We need the outer half of a toy robot's right arm. Datum: shoulder axis at the seam; x along the arm, y up, depth outward.

An 18 mm hexagonal spigot, one flat set in to 7.6 mm from the axis and turned to 120 degrees, enters 6 mm. A 2.2 mm screw locks it along the seam at 300 degrees, its head seated 10.4 mm from the axis. The inner half sends 2.9 mm screws at (56, -2), (143, -17) and (35, -2.2).

Two jaws pivot on 4 mm pins at (155, 1) and (155, -11); their hubs reach depth 2.9, their fingers 7, forward of x = 160. A thumb button's 4.2 mm neck, from x = 109 to 128, slides 20 mm forward through the top at y = 21. Its 6.6 mm spring lies at y = 13, depth 6, and pushes on x = 151 with up to 9 N.

Two trims are trapped between the halves, centred on the seam. A fin's neck, 3.9 mm thick, passes the shoulder's upper rear wall between (-18.6, 13.9) and (-8.5, 20.5). An arm trim's two tongues, 11.8 mm across the seam, pass the top at y = 7, from x = 33.2 to 40.8 and from 71.2 to 78.8.

The shoulder gives way at 0.5 N m. 200,000 a year.

This half is both a visible shell and the frame of the claw, so I mould it in ABS with 2 mm walls and every working feature along one pull.

At the shoulder a blind hexagonal socket with one flat set in accepts the spigot one way round only. The screw's hole lies half in this piece, on the seam, so it needs no side core.

The three screw bosses stand 1.6 mm past the seam and locate the other half. The one at the elbow reaches up under the domed cap.

Two bosses with 4.2 mm holes start 3.1 mm from the seam and leave the jaw hubs 0.2 mm. The mouth in front is cut 7.5 mm deep for the fingers. The slot on top runs from x = 108.95 to 148.05, which is the button's neck plus its stroke, so its ends are the stops. Ribs form a trough for the spring and a seat just past x = 151. Notches at the seam take this half's share of the two trims: 2.1 mm deep for the fin's 3.9 / 2 = 1.95 mm, and 6.1 mm deep for the tongues' 11.8 / 2 = 5.9 mm. Louvres and hub caps are decoration.

The part in CadQuery (millimetres):

```python
"""Right arm outer."""

from math import atan2, cos, degrees, dist, hypot, radians, sin, tan
import cadquery as cq

WALL = 2.0
DRAFT = 1.0  # degrees on skins
RIB_DRAFT, BOSS_DRAFT = 0.6, 0.55  # degrees on ribs and bores, and on tall bosses
PILOT_D = 2.35
BOSS_D = 5.8
SPIGOT_L = 1.6
SMALL_SCREW_D = 2.2


def polar(radius, angle, centre=(0, 0)):
    return centre[0] + radius * cos(radians(angle)), centre[1] + radius * sin(radians(angle))


def swung(points, angle, centre):
    """Points turned about their origin, which then lies at centre."""
    return [(*polar(hypot(x, y), angle + degrees(atan2(y, x)), centre), *more) for x, y, *more in points]


def bearing(start, end):
    return degrees(atan2(end[1] - start[1], end[0] - start[0]))


NECK_END = 64.8
SPIGOT_AF = 18.0
SPIGOT_FLAT = 7.6
LOCK_ANGLE = 300
ARM_SEAM, BLOCK_AT, BLOCK_TURN, ARM_TOP = 93.0, (2.5, 0), 8, 7.0
SHOULDER_BLOCK = swung([(26, -13.5, 1.5), (26, 13.5, 1.5), (0, 25.5, 1.5), (-26, 13.5, 1.5), (-26, -13.5, 1.5), (0, -25.5, 1.5)], BLOCK_TURN, BLOCK_AT)
UPPER_ARM = [(20, -9), (93, -11), (93, ARM_TOP), (20, ARM_TOP)]
CUFF = [(74, -16, 1), (103, -18), (103, 8), (87, 8, 1)]
FOREARM = [(96, 7, 1), (104, 21, 2), (156, 21, 4), (169, 9, 3), (171, -11, 4), (154, -27, 6), (125, -34, 6), (110, -30, 4), (97, -18, 3)]
FOREARM_FACE = [(102, 5, 1), (109, 14, 2), (145, 12.5, 4), (152, 5, 3), (155, -10, 4), (149, -25, 6), (125, -32.5, 6), (111, -28.5, 4), (102, -16, 3)]
ELBOW, WRIST, ARM_BOSS_R = (56, -2), (120, -16), 13.4
ARM_SCREWS = [ELBOW, (143, -17), (35, -2.2)]
JAW_PIVOTS = [(155, 1), (155, -11)]
JAW_HUB_W = 5.8
JAW_W = 14.0
CLAW_BUTTON, CLAW_TRAVEL = (109, 128), 20.0
CLAW_SPRING = (108.4, 151, 13)
CLAW_SPRING_Z = 6.0


def rim(corners, inset=0.0, z=0.0):
    """The edges round corners (x, y) or (x, y, radius), set in all round. A single corner is a circle."""
    if len(corners) == 1:
        x, y, radius = corners[0]
        return [cq.Edge.makeCircle(radius - inset, cq.Vector(x, y, z), cq.Vector(0, 0, 1))]
    if sum(a[0] * b[1] - b[0] * a[1] for a, b in zip(corners, corners[1:] + corners[:1])) < 0:
        corners = corners[::-1]
    points, ends = [cq.Vector(c[0], c[1], z) for c in corners], []
    for k, corner in enumerate(corners):
        come, go = (points[k] - points[k - 1]).normalized(), (points[(k + 1) % len(points)] - points[k]).normalized()
        turn = atan2(come.cross(go).z, come.dot(go))
        inward = (cq.Vector(-come.y, come.x, 0) + cq.Vector(-go.y, go.x, 0)).normalized()
        tip, hand = points[k] + inward * (inset / cos(turn / 2)), 1 if turn > 0 else -1
        if len(corner) > 2:
            radius = max(corner[2] - hand * inset, 0.3)
            run = radius * tan(abs(turn) / 2)
            ends.append((tip - come * run, tip + inward * (hand * radius * (1 / cos(turn / 2) - 1)), tip + go * run))
        else:
            ends.append((tip,))
    edges = []
    for here, there in zip(ends, ends[1:] + ends[:1]):
        edges += [cq.Edge.makeThreePointArc(*here)] if len(here) > 1 else []
        edges.append(cq.Edge.makeLine(here[-1], there[0]))
    return edges


def box(x0, x1, y0, y1, radius=None):
    return [(x, y, radius) if radius else (x, y) for x, y in ((x0, y0), (x1, y0), (x1, y1), (x0, y1))]


def band(path, left, right):
    """Corners of a strip along a path of two points, so far to its left and to its right."""
    way = bearing(*path)
    return [polar(right, way - 90, point) for point in path] + [polar(left, way + 90, point) for point in path[::-1]]


def lean(height, draft=DRAFT):
    return abs(height) * tan(radians(draft))


def flank(low, high):
    """The face between two edges of a loft: a true plane or cone where it is one."""
    a, b, c, d = low.startPoint(), low.endPoint(), high.endPoint(), high.startPoint()
    if low.geomType() == "LINE" and abs((b - a).cross(d - a).normalized().dot(c - a)) < 1e-8:
        return cq.Face.makeFromWires(cq.Wire.makePolygon([a, b, c, d], close=True))
    if low.geomType() == "CIRCLE":
        centre, top, along = low.arcCenter(), high.arcCenter(), low.tangentAt(0)
        if dist(centre.toTuple()[:2], top.toTuple()[:2]) + (along - high.tangentAt(0)).Length < 1e-7:
            section = cq.Face.makeFromWires(cq.Wire.makePolygon([a, d, top, centre], close=True))
            axis = (a - centre).cross(along).normalized()
            wedge = cq.Solid.revolve(section, degrees(low.Length() / low.radius()), centre, centre + axis)
            return next(face for face in wedge.Faces() if face.geomType() != "PLANE")
    return cq.Face.makeRuledSurface(low, high)


def lofted(corners, levels):
    """A solid through levels (z, inset) of an outline; a level may name other corners as its third entry."""
    rims = [rim(other[0] if other else corners, inset, z) for z, inset, *other in levels]
    flanks = [flank(*pair) for low, high in zip(rims, rims[1:]) for pair in zip(low, high)]
    ends = [cq.Face.makeFromWires(cq.Wire.assembleEdges(edges)) for edges in (rims[0], rims[-1])]
    return cq.Solid.makeSolid(cq.Shell.makeShell([ends[0], *flanks, ends[1]]))


def tapered(corners, start, end, draft=RIB_DRAFT, inset=0.0):
    """An outline drawn from start to end, narrowing by its draft."""
    return cq.Workplane(obj=lofted(corners, [(start, inset), (end, inset + lean(end - start, draft))]))


def posts(spots, d, start, end, draft=RIB_DRAFT):
    """Round posts or holes, d across at start; they narrow toward end, or widen if the draft is negative."""
    far = d - 2 * lean(end - start, draft)
    low, high = (d, far) if end > start else (far, d)
    return cq.Workplane().add([
        cq.Solid.makeCone(low / 2, high / 2, abs(end - start), cq.Vector(x, y, min(start, end)), cq.Vector(0, 0, 1))
        for x, y in spots
    ])


def turned(profile, spot):
    """Revolves corners (radius, z) about an upright axis."""
    return (
        cq.Workplane("XY")
        .add(cq.Wire.assembleEdges(rim(profile)))
        .toPending()
        .revolve(360, (0, 0, 0), (0, 1, 0))
        .rotate((0, 0, 0), (1, 0, 0), 90)
        .translate((*spot, 0))
    )


def walls(height, edge):
    """Levels of a drafted wall that ends in a chamfer."""
    return [(0, 0), (height - edge, lean(height - edge)), (height, lean(height - edge) + edge)]


def room(levels):
    """Levels of the hollow inside walls(), open at the bottom."""
    (z0, i0, *c0), (z1, i1, *c1), (z2, i2, *c2) = levels
    return [(z0 - 1, i0 + WALL - lean(1), *c0), (z1 - 0.4 * WALL, i1 + WALL, *c1), (z2 - WALL, i2 + 0.45 * WALL, *c2)]


def shell(forms):
    """Joins forms (corners, levels) and hollows them. Also gives the solid that bosses and ribs are trimmed to."""
    first, *others = [lofted(*form) for form in forms]
    skin = cq.Workplane(obj=first).union(cq.Workplane().add(others))
    body = skin
    for corners, levels in forms:
        body = body.cut(cq.Workplane(obj=lofted(corners, room(levels))))
    return body, skin.translate((0, 0, -0.8))


def screw_bosses(body, spots, skin, top=60):
    """Bosses for ST2.9 screws. Their ends stand past the seam and locate the other half."""
    for x, y in spots:
        boss = tapered([(x, y, BOSS_D / 2)], -SPIGOT_L, top, -BOSS_DRAFT).intersect(skin)
        roof = min(boss.val().BoundingBox().zmax - 1.2, 22)
        body = (
            body.union(boss)
            .union(posts([(x, y)], BOSS_D, -SPIGOT_L, 0, -BOSS_DRAFT))
            .cut(posts([(x, y)], PILOT_D, -SPIGOT_L, roof))
        )
    return body


def bolt_circle(body, centre, top, radius, recess):
    """The sunk middle and eight dimples of a hub cap."""
    body = body.cut(posts([centre], 2 * recess, top - 0.9, top + 1, -30))
    return body.cut(posts([polar(radius, 22.5 + 45 * k, centre) for k in range(8)], 1.9, top - 0.8, top + 1, -25))


def spigot():
    """A hexagon with one flat set in, so that the arm goes on one way only."""
    half, run = SPIGOT_AF / 2, tan(radians(30))
    upper = [(half, half * run), (0, 2 * half * run), (-SPIGOT_FLAT, (2 * half - SPIGOT_FLAT) * run)]
    return upper + [(x, -y) for x, y in upper[::-1]]


LOCK_SEAT = SPIGOT_AF / 2 + 1.4
FIN_ROOT = [(-19, 16.7), (-8, 21.8)]  # ends of the notch that traps the fin
TRIM_ROOT = (33, 41), (71, 79)


def make_right_arm_outer():
    face, collar = 23, ARM_SEAM - NECK_END - 0.2
    forms = [(SHOULDER_BLOCK, walls(face - 2.5, 3)), (UPPER_ARM, walls(13, 2)), (CUFF, walls(17, 3)), ([(*ELBOW, ARM_BOSS_R)], walls(15.5, 2)),
             (FOREARM, [(0, 0), (12, lean(12)), (23, lean(12), FOREARM_FACE)]), ([(*WRIST, ARM_BOSS_R)], walls(28, 1.8)),
             (SHOULDER_BLOCK, [(face - 4, 4.2), (face - 1.4, 4.3), (face, 5.6)])]
    arm, skin = shell(forms)
    for hand in (1, -1):  # flats that leave a band round the block's middle
        arm = arm.cut(tapered(swung(box(-9, 9, hand * 24.1, hand * 30), BLOCK_TURN, BLOCK_AT), 11, face, -DRAFT))
    arm = bolt_circle(arm, WRIST, 28, 8.8, 5)
    arm = arm.cut(tapered(band([(112, 9.5), (139, 4.5)], 3.8, 3.8), 24, 22.1, 20))  # a ram, sunk in the forearm's side
    arm = arm.union(tapered(band([(109.6, 12), (108.4, 4.4)], 1.8, 1.8), 21.5, 24.4, 12))  # its clevis
    arm = arm.union(posts([(163, -0.6)], 5.4, 13.5, 20.6, 6))  # knob and prong at the forearm's tip
    arm = arm.union(tapered(band([(157, -23.4), (167, -24.4)], 1.7, 1.7), 0, 11, DRAFT))
    ram = cq.Workplane(cq.Plane(origin=(113, 9.3, 21.9), normal=(27, -5, 0)))
    rods = ram.circle(1.6).extrude(25).union(ram.workplane(offset=4).circle(2.8).extrude(17))
    arm = arm.union(rods.intersect(cq.Workplane("XY", origin=(0, -30, 22)).box(200, 60, 9, centered=False)))

    for k in range(6):  # louvres
        arm = arm.cut(tapered(box(-4.2 + 3.2 * k, -2.9 + 3.2 * k, -11, 11, 0.5), face - 0.8, face + 1, -15))
    arm = arm.cut(posts([ELBOW], 21.4, 14.7, 16, -12))  # the dome stands in a groove
    arm = arm.union(turned([(0, 14.5), (9.7, 14.5), (8.6, 19.6, 7), (0.6, 21), (0, 21)], ELBOW))
    arm = arm.cut(turned([(0, 12), (7.9, 12), (7.8, 15), (6.8, 17.9, 5), (0, 19)], ELBOW))
    skin = skin.union(tapered([(*ELBOW, 4)], 10, 20.4).translate((0, 0, -0.8)))
    arm = screw_bosses(arm, ARM_SCREWS, skin)

    socket, at_seam = swung(spigot(), LOCK_ANGLE, (0, 0)), lean(collar, RIB_DRAFT) - 0.06  # for the shoulder's axle
    arm = arm.union(tapered(socket, 0, face - 1.4, -RIB_DRAFT, at_seam - 1.7))
    arm = arm.cut(tapered(socket, 0, face - WALL, RIB_DRAFT, at_seam))
    lock = cq.Workplane(cq.Plane(origin=(0, 0, 0), normal=(*polar(1, LOCK_ANGLE), 0)))
    arm = arm.cut(lock.circle(SMALL_SCREW_D / 2 + 0.1).extrude(12))  # its screw, and the way for the driver
    arm = arm.cut(lock.workplane(offset=LOCK_SEAT).circle(2.4).extrude(20))

    for pivot in JAW_PIVOTS:
        arm = arm.union(tapered([(*pivot, 3.6)], JAW_HUB_W / 2 + 0.2, 30, -RIB_DRAFT).intersect(skin))
    arm = arm.cut(posts(JAW_PIVOTS, 4.2, 0, 18.5))
    arm = arm.cut(tapered(box(159.2, 176, -29, 19.5), -1, JAW_W / 2 + 0.5))  # the claw's mouth
    arm = arm.cut(tapered(box(CLAW_BUTTON[0] - 0.05, CLAW_BUTTON[1] + CLAW_TRAVEL + 0.05, 16, 25), -1, 2.3))  # the button's slot
    # a trough and a seat for its spring
    start, end, y = CLAW_SPRING
    for corners, level in ((box(end + 0.1, end + 1.4, y - 4.6, y + 3.2), 2.6), (box(start + 1, end + 1, y - 4.9, y - 3.6), 2.6), (box(start + 1, end + 1, y - 0.7, y + 0.7), CLAW_SPRING_Z + 3.6)):
        arm = arm.union(tapered(corners, level, 30, -RIB_DRAFT).intersect(skin))
    arm = arm.cut(tapered(swung(band(FIN_ROOT, 2, 3), BLOCK_TURN, BLOCK_AT), -1, 2.1))
    for start, end in TRIM_ROOT:
        arm = arm.cut(tapered(box(start, end, ARM_TOP - 3, ARM_TOP + 2), -1, 6.1))
    return arm


result = make_right_arm_outer()
```
